We need a guard over the rear of the left track on a small classroom robot. It keeps fingers and leads off the track and also carries one side of a spoiler. Measure x outward from the robot's centre plane, y rearward from the rear axle and z up from the deck.

The track covers x = 53 to 83 and runs at 30.7 mm radius round the axle, which lies at z = -22. Leave at least 8 mm above and behind it for flexing and dirt. The guard stands on the deck, where two M4 screws come down at x = 40, y = -20 and -4. The spoiler's leg has its outer face at x = 45, with M4 screws at y = -10 and 6, z = 14.3.

If the robot rears up, the guard's rear end meets the floor with about 6.6 N. Pupils handle it, so no sharp outer corners. Yearly need: 20,000.

A folded strip of 1.5 mm 5052 aluminium gives foot, wall, cover and rear flap in one piece. It is pierced, blanked and bent three times.

The foot takes the deck screws. The wall's inner face is at x = 45, flat against the spoiler's leg, and two rows of four holes include the leg's two screw positions. The cover's underside is 19.1 mm above the deck, 10.4 mm over the track. Behind the axle a 36 mm flap slopes down at 47 degrees and passes the track at 12 mm. Cover and flap reach out to x = 83, the track's outer edge (`FENDER_W` = 35). If they ended at x = 77, a 6 mm strip of moving track would stay open to fingers and leads from above.

The cover runs on behind the wall, so a 2 mm relief separates it from the end of the wall's bend. Outer corners are chamfered and rounded.

Taken square to the cover, the 6.6 N acts about 33 mm behind the section through the two rearmost holes. That section has 25.6 mm of sheet left, so bending gives 218 / 9.6 = 23 MPa.

The model, in build123d:

```python
"""Left fender. The origin lies on the deck at the brief's x = 40, y = -8; X points outward, Y rearward and Z up."""

import math
from build123d import *

GRID = 8
HOLE = 4.2  # clearance for M4
SHEET, BEND_R, CORNER_R = 1.5, 1.5, 2
WHEEL_R = 28
BAND = 1.7
TREAD = 1
AXLE_Z = WHEEL_R + BAND + TREAD
BEAM = 8
BEAM_X = 40
BEAM_Z = AXLE_Z + 2 * GRID
BEAM_TOP = BEAM_Z + BEAM / 2
DECK_T = 2
DECK_TOP = BEAM_TOP + DECK_T
SPOILER_SETBACK = 2  # the spoiler's screws sit this far behind the foot's row of holes, so that its leg clears a 16 mm wide USB plug in the robot's controller
FENDER_WALL_X = 45
FENDER_WALL_L = 4 * GRID + SPOILER_SETBACK
FENDER_TOP_Z = DECK_TOP + 20.6
FENDER_W, FENDER_FRONT, FENDER_REAR, FENDER_CHAMFER, FENDER_RELIEF = 35, 19.5, 27.5, 7, 2  # the width, from the end of the wall's bend, reaches the track's outer edge
FLAP_SLOPE, FLAP_L, FLAP_INNER, FLAP_CHAMFER = 47, 36, -1, 4
SPOILER_Z = DECK_TOP + 14.3


def outline(points, rounded=(), radius=CORNER_R):
    """A polygon with the corners of these numbers rounded."""
    face = Face(Wire.make_polygon(points))
    corners = [face.vertices().sort_by_distance(points[k])[0] for k in rounded]
    face = face.fillet_2d(radius, corners) if corners else face
    return face if face.normal_at().Z > 0 else -face


def fold(plane, y, x0, x1, angle):
    """Adds the bend of the sheet on this plane, along its line y from x0 to x1, toward its +Z if positive. Gives the plane of the next face."""
    start = Plane(plane.from_local_coords((0, y, 0)), plane.x_dir, plane.z_dir)
    pivot = start.from_local_coords((0, 0, SHEET + BEND_R if angle > 0 else -BEND_R))
    axis = Axis(pivot, start.x_dir * math.copysign(1, angle))
    edge = Face(Wire.make_polygon([start.from_local_coords(p) for p in ((x0, 0, 0), (x1, 0, 0), (x1, 0, SHEET), (x0, 0, SHEET))]))
    revolve(edge, axis, abs(angle))
    turn = Axis((0, 0, 0), axis.direction)
    return Plane(pivot + (start.origin - pivot).rotate(turn, abs(angle)), start.x_dir, start.z_dir.rotate(turn, abs(angle)))


bend, front = SHEET + BEND_R, 2 * GRID
rear, notch = front - FENDER_WALL_L, front - FENDER_WALL_L - FENDER_RELIEF
foot, high = FENDER_WALL_X - BEND_R - BEAM_X, FENDER_TOP_Z - DECK_TOP - 2 * bend
outward = Plane((0, 0, 0), (0, -1, 0), (0, 0, 1))
with BuildPart() as fender:
    with BuildSketch(outward):
        add(outline([(front, -GRID / 2), (front, foot), (rear, foot), (rear, -GRID / 2)], (0, 3)))
        with GridLocations(GRID, 0, 4, 1):
            Circle(HOLE / 2, mode=Mode.SUBTRACT)
    extrude(amount=SHEET)
    wall = fold(outward, foot, rear, front, 90)
    with BuildSketch(wall):
        add(outline([(rear, 0), (front, 0), (front, high), (rear, high)]))
        with Locations((-SPOILER_SETBACK, SPOILER_Z - DECK_TOP - bend - GRID / 2)), GridLocations(GRID, GRID, 4, 2):
            Circle(HOLE / 2, mode=Mode.SUBTRACT)
    extrude(amount=SHEET)
    top = fold(wall, high, rear, front, -90)
    with BuildSketch(top):
        add(outline([(rear, 0), (front, 0), (front, 1), (FENDER_FRONT, 1), (FENDER_FRONT, FENDER_W - FENDER_CHAMFER), (FENDER_FRONT - FENDER_CHAMFER, FENDER_W),
                     (-FENDER_REAR, FENDER_W), (-FENDER_REAR, FLAP_INNER), (notch, FLAP_INNER), (notch, 1), (rear, 1)], (3, 4, 5)))
        with Locations([(4 - k * GRID, 10) for k in range(4)] + [(12 - k * GRID, 18) for k in range(4)] + [(-20, 25), (-6, 4)]):
            Circle(HOLE / 2, mode=Mode.SUBTRACT)
    extrude(amount=SHEET)
    flap = fold(Plane(top.origin, top.y_dir, top.z_dir), FENDER_REAR, FLAP_INNER, FENDER_W, -FLAP_SLOPE)
    extrude(flap * outline([(FLAP_INNER, 0), (FENDER_W, 0), (FENDER_W, FLAP_L - FLAP_CHAMFER), (FENDER_W - FLAP_CHAMFER, FLAP_L), (FLAP_INNER, FLAP_L)], (2, 3, 4)), SHEET)

result = fender.part
```
